- One of a gripper's two fingers. It reaches forward from a sliding jaw and holds a full pail from the side.
- Datum: midway between its two M8 screws, which lie at y = ±20 mm; forward is -y, toward the pail is -x.
- The jaw supports it from y = 30 to -30 mm, between a rib at x = -16.3 and a leg at x = 29 mm.
- Pail: 255 to 270 mm in diameter, centre about 270 mm forward, side at x = -3 mm. It must not slip out forward.
- Rubber pads, 3 mm thick and 14 mm wide, lie between finger and pail.
- Loads: 250 N of grip, at worst on the tip 350 mm forward; half of a 10 kg pail.
- 600 a year.

A pail held only by its sides could slide out forward, so the finger ends in a hook, 72 mm long and turned in by 41°. The pail touches both the straight face and the hook.

All of this lies in one plane, so the finger can be cut from 15 mm plate, which also suits the 14 mm pads. I laser cut the outline in 6061-T6 and finish it on the mill.

At the jaw it is 45 mm wide and fits between rib and leg with 0.3 mm of play, so they take the grip's moment and the two M8 screws clamp. Further out the face steps back to x = 0, which leaves room for the pad, and the width falls to 29 mm. That narrow part is the weakest: 250 N x 0.204 m = 51 N m, or 24 MPa. The pail's weight adds about 6 MPa there.

The part in CadQuery (millimetres):

```python
"""Finger."""

import math
import cadquery as cq

CLEAR = {3: 3.4, 4: 4.5, 5: 5.5, 6: 6.6, 8: 9, 10: 11, 16: 18}


def polar(radius, angle):
    return radius * math.cos(math.radians(angle)), radius * math.sin(math.radians(angle))


BAR_T = 15
SLIDER_L = 90
SLIDER_LEG = 16
FINGER_BACK = SLIDER_L / 2 - SLIDER_LEG
FINGER_FACE = -16
FINGER_BEND = -319
FINGER_HOOK = 41
PAIR = [(0, -20), (0, 20)]

HOOK_TIP = cq.Vector(0, FINGER_BEND) + cq.Vector(*polar(72, -90 - FINGER_HOOK))

# (x, y, corner radius)
FINGER = [
    (FINGER_BACK, 30, 0),
    (FINGER_FACE, 30, 1),
    (FINGER_FACE, -58, 20),
    (0, -146, 20),
    (0, FINGER_BEND, 9),
    (HOOK_TIP.x, HOOK_TIP.y, 3),
    (-16, -385, 3),
    (FINGER_BACK, -333, 10),
]

plate = cq.Workplane("XY").polyline([(x, y) for x, y, _ in FINGER]).close().extrude(BAR_T)

for x, y, radius in FINGER:
    if radius:
        corner = cq.selectors.NearestToPointSelector((x, y, BAR_T / 2))
        plate = plate.edges("|Z").edges(corner).fillet(radius)

result = (
    plate.faces(">Z")
    .workplane(origin=(0, 0, BAR_T))
    .pushPoints(PAIR)
    .hole(CLEAR[8])
)
```
